- Under a drone's body, this part holds the top of one leg and one end of a battery rail.
- Datum: the body's flat underside, directly above the rail's inner face; x outward, y along the rail, z up.
- Body: M3 threads at x −17 and +1, y ±14.5.
- Leg: carbon tube, 16 mm outside. Its axis crosses z 0 at x 2.3 and leans outward by 20° going down. It must come out for repair.
- Rail: 10 × 10 mm, x 0 to 10, z −98.5 to −108.5, with an M4 thread in its outer face at y 0.
- Battery: keep clear of x below −11 from z −19 down, and of x below −7 from z −33 down.
- Loads: 441 N up at the leg's foot, with a brace lower down taking its spread; at the rail, 79 N sideways or 258 N down.
- Outdoors. One shape for all four corners; 8,000 a year.

The sideways load bends the hanger with 79 × 0.104 = 8.2 N m at the body. Leg and rail start almost at the same spot, so one piece serves both. At 8,000 a year it is injection moulded in PA6-GF30.

The leg sits in a socket 34 mm deep with a 2.2 mm wall. A slit and one M3 screw clamp it, so a broken leg pulls out. Either ear takes the insert, and the part is symmetrical fore and aft, so it fits every corner.

The hanger is 18 mm wide and cored into a ladder, with 3 mm sides and 1.8 mm ribs square to the leg. That keeps the depth that resists bending without a thick lump. Its inner edge slopes to clear the battery.

At its foot a step locates the rail's top and outer face. The M4 screw bears on 5.2 mm of plastic: 258 / (4 × 5.2) = 12 MPa. A 4 mm flange spreads the load over four body screws.

The model, in CadQuery:

```python
"""Leg mount."""

from math import cos, radians, tan
import cadquery as cq

DRAFT, FINE_DRAFT = 1, 0.6
M3_CLEAR, M4_CLEAR, LEAD_IN = 3.4, 4.5, 0.5
INSERT_D = 4
BOSS_D = 8
BELLY = 566
TRACK = 548
LEG_D = 16
FOOT_D = 40
SPLAY = 20
SKID_Z = FOOT_D / 2
TEE_WALL = 2.2
EAR_HALF = 7
EAR_OFF = 12.5
EAR_BACK = 4.5
SLIT = 1.4
LEG_TOP, MOUNT_MOUTH, MOUNT_SLIT, MOUNT_VENT = 9, 43, 24, 12  # the leg's top and the socket's mouth, along the leg down from the belly; the slit's length up from the mouth; the vent's diameter
MOUNT_SCREW_X, MOUNT_SCREW_Y, MOUNT_FLANGE = (56, 74), 14.5, 4
HANGER_HALF, HANGER_WALL, HANGER_FOOT, HANGER_RIB, HANGER_CELLS, HANGER_PITCH = 9, 3, 5.2, 1.8, 6, 14
RAIL_X = 73
RAIL_Z = 462.5
RAIL = 10


def slope(degrees):
    return tan(radians(degrees))


def leg_x(z):
    """Where a right leg's axis passes the height z."""
    return TRACK / 2 - (z - SKID_Z) * slope(SPLAY)


MOUNT_LEG = cq.Plane((leg_x(BELLY) - RAIL_X, 0, 0), (0, 1, 0), (slope(SPLAY), 0, -1))  # Z runs down the leg


def inset(points, amount):
    """The corners of a counterclockwise polygon with its sides moved inward."""
    points = [cq.Vector(*point) for point in points]
    normals = [cq.Vector(0, 0, 1).cross(b - a).normalized() for a, b in zip(points, points[1:] + points[:1])]
    return [p + (m + n) * (amount / (1 + m.dot(n))) for p, m, n in zip(points, normals[-1:] + normals[:-1], normals)]


def faceted(*sections):
    """A solid with flat sides through polygons of equally many corners."""
    polygons = [sections[0], sections[-1]]
    for near, far in zip(sections, sections[1:]):
        polygons += [[near[i - 1], near[i], far[i], far[i - 1]] for i in range(len(near))]
    faces = [cq.Face.makeFromWires(cq.Wire.makePolygon(points, close=True)) for points in polygons]
    return cq.Workplane(obj=cq.Solid.makeSolid(cq.Shell.makeShell(faces)))


def across(points, half):
    """A polygon in XZ, extruded to both sides of y = 0."""
    return cq.Workplane("XZ", origin=(0, half, 0)).polyline(points).close().extrude(2 * half)


def leg_cylinder():
    """The outside of the leg's socket, from above the belly to the mouth."""
    return cq.Workplane(MOUNT_LEG).workplane(offset=-5).circle(LEG_D / 2 + TEE_WALL).extrude(MOUNT_MOUTH + 5)


RAIL_TOP = RAIL_Z + RAIL / 2 - BELLY
HANGER_BACK = [(RAIL + HANGER_FOOT + 0.8, -86), (7, -45), (7, -2)]
HANGER = [(-12, -2), (-8, -26), (-3, -44), (0, -68), (0, RAIL_TOP - RAIL), (RAIL + HANGER_FOOT, RAIL_TOP - RAIL), *HANGER_BACK]
MOUNT_EAR = MOUNT_LEG.toWorldCoords((0, EAR_OFF + 1, MOUNT_MOUTH - EAR_BACK - 1))
MOUNT_HOLES = [(x - RAIL_X, side * MOUNT_SCREW_Y) for x in MOUNT_SCREW_X for side in (-1, 1)]


def mount_hollows():
    """What a mount's side cores form: the leg's seat with its slit, and the ladder of cells above the rail's seat."""
    profile = [
        (0, -5),
        (MOUNT_VENT / 2, -5),
        (MOUNT_VENT / 2 + (LEG_TOP + 5) * slope(DRAFT), LEG_TOP),
        (LEG_D / 2, LEG_TOP),
        (LEG_D / 2, MOUNT_MOUTH - LEAD_IN),
        (LEG_D / 2 + LEAD_IN, MOUNT_MOUTH),
        (0, MOUNT_MOUTH),
    ]
    seat = (
        cq.Workplane(cq.Plane(MOUNT_LEG.origin, MOUNT_LEG.xDir, MOUNT_LEG.yDir * -1))
        .polyline(profile)
        .close()
        .revolve(360, (0, 0), (0, 1))
    )
    slit = (
        cq.Workplane(MOUNT_LEG)
        .workplane(offset=MOUNT_MOUTH)
        .rect(SLIT + 0.4, LEG_D + EAR_OFF, centered=(True, False))
        .extrude(-MOUNT_SLIT, taper=FINE_DRAFT)
    )
    seat = seat.union(slit)

    cells = cq.Workplane()
    # the ribs stand square to the leg
    for k in range(HANGER_CELLS):
        floor, high = RAIL_TOP + 1.5 + k * HANGER_PITCH, HANGER_PITCH * cos(radians(SPLAY)) * (2 if k == HANGER_CELLS - 1 else 1)
        cell = (
            cq.Workplane(cq.Plane((0, 0, floor), (0, 1, 0), MOUNT_LEG.yDir))
            .workplane(offset=-16)
            .rect(2 * (HANGER_HALF - HANGER_WALL) + 0.4, high - HANGER_RIB + 0.4, centered=(True, False))
            .extrude(36, taper=FINE_DRAFT)
        )
        cells = cell if k == 0 else cells.union(cell)
    ceiling = -MOUNT_FLANGE - 1
    back = [(-20, ceiling), (-20, RAIL_TOP), *[(x - HANGER_WALL, min(z, ceiling)) for x, z in [(RAIL + HANGER_FOOT, RAIL_TOP), *HANGER_BACK]]]
    cells = cells.intersect(across(back, HANGER_HALF)).cut(leg_cylinder())
    return seat, cells


def rail_seat():
    rebate = [(-1, RAIL_TOP), (RAIL, RAIL_TOP), (RAIL, RAIL_TOP - RAIL - 1), (-1, RAIL_TOP - RAIL - 1)]
    relief = [(1, RAIL_TOP), (RAIL, RAIL_TOP), (RAIL, RAIL_TOP + (RAIL - 1) * slope(SPLAY - DRAFT))]
    return across(rebate, HANGER_HALF).union(across(relief, HANGER_HALF - HANGER_WALL))


def mount_flange():
    """The screwed flange, its underside drafted to both sides of y = 0."""
    wide, (inner, outer) = MOUNT_SCREW_Y + 4.5, [x - RAIL_X for x in MOUNT_SCREW_X]
    edge = [(inner - 5, wide), (outer + 5, wide), (outer + 13, 7), (outer + 14, 0)]
    outline = [*edge, *[(x, -y) for x, y in reversed(edge[:-1])]]
    reach = wide + 1
    middle, side = [-MOUNT_FLANGE + (y - MOUNT_SCREW_Y + 3) * slope(FINE_DRAFT) for y in (0, reach)]
    section = (
        cq.Workplane("YZ", origin=(-30, 0, 0))
        .polyline([(-reach, 1), (-reach, side), (0, middle), (reach, side), (reach, 1)])
        .close()
        .extrude(60)
    )
    return cq.Workplane("XY").polyline(outline).close().extrude(-MOUNT_FLANGE - 1).intersect(section)


def mount_moulding():
    """Leg socket and tray hanger in one; the origin lies on the belly, above the rail's inner face."""
    body = faceted(*[
        [cq.Vector(p.x, y, p.y) for p in inset(HANGER, abs(y) * slope(FINE_DRAFT))]
        for y in (-HANGER_HALF, 0, HANGER_HALF)
    ])
    body = body.union(leg_cylinder())

    middle = MOUNT_EAR - MOUNT_LEG.yDir * (EAR_OFF / 2)
    for way in (1, -1):
        ear = (
            cq.Workplane("XZ")
            .center(middle.x, middle.z)
            .slot2D(EAR_OFF + BOSS_D, BOSS_D, SPLAY)
            .extrude(way * EAR_HALF, taper=DRAFT)
        )
        body = body.union(ear)

    body = body.union(mount_flange())
    body = body.cut(cq.Workplane("XY").box(80, 80, 20, centered=(True, True, False)))
    for hollow in mount_hollows():
        body = body.cut(hollow)
    body = body.cut(rail_seat())

    # across a slit at y = 0; either side takes the insert, so one moulding serves left and right
    pinch_hole = (
        cq.Workplane("XZ", origin=(MOUNT_EAR.x, 2 * EAR_HALF, MOUNT_EAR.z))
        .circle(INSERT_D / 2)
        .extrude(4 * EAR_HALF)
    )
    return body.cut(pinch_hole)


rail_hole = cq.Workplane("YZ", origin=(RAIL, 0, RAIL_TOP - RAIL / 2)).circle(M4_CLEAR / 2).extrude(RAIL)
flange_holes = (
    cq.Workplane("XY", origin=(0, 0, -MOUNT_FLANGE - 1))
    .pushPoints(MOUNT_HOLES)
    .circle(M3_CLEAR / 2)
    .extrude(MOUNT_FLANGE + 1)
)

result = mount_moulding().cut(rail_hole).cut(flange_holes)
```
